This sliding catch turns a strap ratchet's wheels when the handle is pumped, and is pulled back by gloved fingers to free the handle. Datum: spool axis, along the slide; sideways from the middle.

- It slides in 3.6 mm slots in two arms, from 19.5 to 63.5 mm. The arms' inner faces are 34.1 mm out, and the arms are 3 mm thick.
- Its front edge works from 21.7 mm, resting on frame cheeks (26 to 29 mm out) and in wheel teeth (29.3 to 33.8 mm out), back to at least 31 mm. Each wheel takes 2.2 kN.
- Webbing between the cheeks winds to 35 mm radius.
- A 1.4 mm spring hook comes from below near the middle, 25 mm behind the front edge, and draws the part inward; it wanders a few millimetres sideways.
- An 8 mm rod crosses 9.6 mm below the slide's plane, at 71.5 mm.
- The handle runs 10.8° below the slide.

It must not jam when pulled off-centre. Salt, grit; 200,000 a year.

Jamming is the main risk, since fingers rarely pull straight. So the plate is guided sideways over a long base: four half-sheared dimples and two shoulders run 0.3 mm inside the arms, from 11 to 46 mm behind the front edge.

I stamp it from 3 mm C45, hardened to 42 HRC and zinc plated. Steel this hard can turn brittle from the hydrogen of plating, so it is baked at about 200 °C within four hours of it. Two tongues, 26 to 40 mm from the middle, reach over cheek, wheel and arm. The recess between them is 17 mm deep, which keeps the plate 38.7 mm from the axis, clear of the webbing. The wings are 32 mm long, so the slots let the front edge back to about 31.2 mm.

A cross slot, 15 x 3.6 mm, takes the spring's hook and its sideways wander. Behind the wings the sheet dips 9°, nearly parallel to the handle, and still passes 1.7 mm over the rod. It ends in a loop with an opening 45 mm wide for gloved fingers, and a bar bent up by 70° to pull on.

The part in CadQuery (millimetres):

```python
"""Drive pawl.

Y runs back from the front edge, not from the spool axis; Z runs up from the middle of the sheet."""

import math

import cadquery as cq

T, BEND_R = 3, 4.5                      # sheet of frame, arms and drive pawl; inside radius of bends
CORNER_R = 1.5
PLAY = 0.3                              # on each side of a wheel, a pawl and the spool
SLOT_W = T + 2 * PLAY
WHEEL_T = 4.5
CLEAR_W = 52                            # takes 50 mm webbing
DRIVE_W, DRIVE_WING, DRIVE_RECESS = 80, 32, 17
LOOP_W, LOOP_LEG_W, LOOP_START, LOOP_DIP, LOOP_L, LOOP_RISE, LOOP_BAR = 58, 6.5, 35, 9, 37, 70, 6.5
SHOULDER_L = 11                         # the legs' roots slide between the arms, so that the pawl cannot cock
EYELET_Y, EYELET_L = 26, 15
DIMPLE_D, DIMPLE_H, DIMPLE_Y = 4, 1.4, (11, 26)
CHEEK_X = CLEAR_W / 2
WHEEL_X = CHEEK_X + T + PLAY
ARM_X = WHEEL_X + WHEEL_T + PLAY
GUIDE_X = ARM_X - PLAY


def mirrored(half):
    """The corners (x, y, radius) of an outline that is symmetric about Y."""
    return [*half, *((-x, y, r) for x, y, r in reversed(half))]


def outline(workplane, corners):
    """A closed outline with square corners, each rounded to its radius, drawn from the middle of its first side."""
    wp = workplane.moveTo(0, corners[0][1])
    for i, (x, y, r) in enumerate(corners):
        corner = cq.Vector(x, y)
        before = cq.Vector(*corners[i - 1][:2])
        after = cq.Vector(*corners[(i + 1) % len(corners)][:2])
        start = corner + (before - corner).normalized() * r
        end = corner + (after - corner).normalized() * r
        wp = wp.lineTo(start.x, start.y)
        if r:
            wp = wp.tangentArcPoint((end.x, end.y), relative=False)
    return wp.close()


def polar(centre, radius, angle):
    a = math.radians(angle)
    return centre[0] + radius * math.cos(a), centre[1] + radius * math.sin(a)


def bend(x, centre, start, angle):
    """The section of a bend in the sheet, on the YZ plane at x."""
    inner, outer = BEND_R, BEND_R + T
    middle, end = start + angle / 2, start + angle
    return (
        cq.Workplane("YZ", origin=(x, 0, 0))
        .moveTo(*polar(centre, inner, start))
        .threePointArc(polar(centre, inner, middle), polar(centre, inner, end))
        .lineTo(*polar(centre, outer, end))
        .threePointArc(polar(centre, outer, middle), polar(centre, outer, start))
        .close()
    )


def drive_plate():
    corners = mirrored([(CHEEK_X, DRIVE_RECESS, CORNER_R), (CHEEK_X, 0, 0.6), (DRIVE_W / 2, 0, CORNER_R), (DRIVE_W / 2, DRIVE_WING, CORNER_R),
                        (GUIDE_X, DRIVE_WING, 0.6), (GUIDE_X, LOOP_START, 0)])
    eyelet = cq.Workplane("XY").center(0, EYELET_Y).slot2D(EYELET_L, SLOT_W).extrude(T, both=True)
    return outline(cq.Workplane("XY"), corners).extrude(T / 2, both=True).cut(eyelet)


def loop_legs(workplane):
    """The shoulders and the legs beside the opening for the fingers, with Y running on from the end of the first bend."""
    inner, outer = LOOP_W / 2 - LOOP_LEG_W, LOOP_W / 2
    corners = mirrored([(GUIDE_X, 0, 0), (GUIDE_X, SHOULDER_L, CORNER_R), (outer, SHOULDER_L, 3), (outer, LOOP_L, 0), (inner, LOOP_L, 0),
                        (inner, T + 0.2, 3)])     # the opening starts a sheet's thickness from the bend
    return outline(workplane, corners).extrude(T)


def finger_bar(workplane):
    """The raised end of the loop, with Y running up from the end of its bend."""
    inner, outer, gusset = LOOP_W / 2 - LOOP_LEG_W, LOOP_W / 2, CORNER_R + 0.5
    corners = mirrored([(inner, gusset, CORNER_R), (inner, 0, 0), (outer, 0, 0), (outer, gusset + LOOP_BAR, 6)])
    return outline(workplane, corners).extrude(T)


def dimples():
    return [(s * (GUIDE_X - DIMPLE_D / 2), y) for s in (-1, 1) for y in DIMPLE_Y]


# (y, z) of the bends' centres and ends
dip_centre = (LOOP_START, -T / 2 - BEND_R)
dip_end = polar(dip_centre, BEND_R, 90 - LOOP_DIP)
run_end = polar(dip_end, LOOP_L, -LOOP_DIP)
rise_centre = polar(run_end, BEND_R + T, 90 - LOOP_DIP)
rise_end = polar(rise_centre, BEND_R + T, LOOP_RISE - LOOP_DIP - 90)

pawl = drive_plate()
pawl = pawl.union(bend(0, dip_centre, 90, -LOOP_DIP).extrude(GUIDE_X, both=True))
pawl = pawl.union(loop_legs(cq.Workplane("XY", origin=(0, *dip_end)).transformed(rotate=(-LOOP_DIP, 0, 0))))
for side in (-1, 1):
    leg_x = side * (LOOP_W - LOOP_LEG_W) / 2
    pawl = pawl.union(bend(leg_x, rise_centre, -90 - LOOP_DIP, LOOP_RISE).extrude(LOOP_LEG_W / 2, both=True))
pawl = pawl.union(finger_bar(cq.Workplane("XY", origin=(0, *rise_end)).transformed(rotate=(LOOP_RISE - LOOP_DIP, 0, 0))))

# half-sheared pegs guide the wings between the arms
pegs = cq.Workplane("XY", origin=(0, 0, T / 2)).pushPoints(dimples()).circle(DIMPLE_D / 2).extrude(DIMPLE_H)
recesses = cq.Workplane("XY", origin=(0, 0, -T / 2)).pushPoints(dimples()).circle(DIMPLE_D / 2).extrude(DIMPLE_H)

result = pawl.union(pegs).cut(recesses)
```
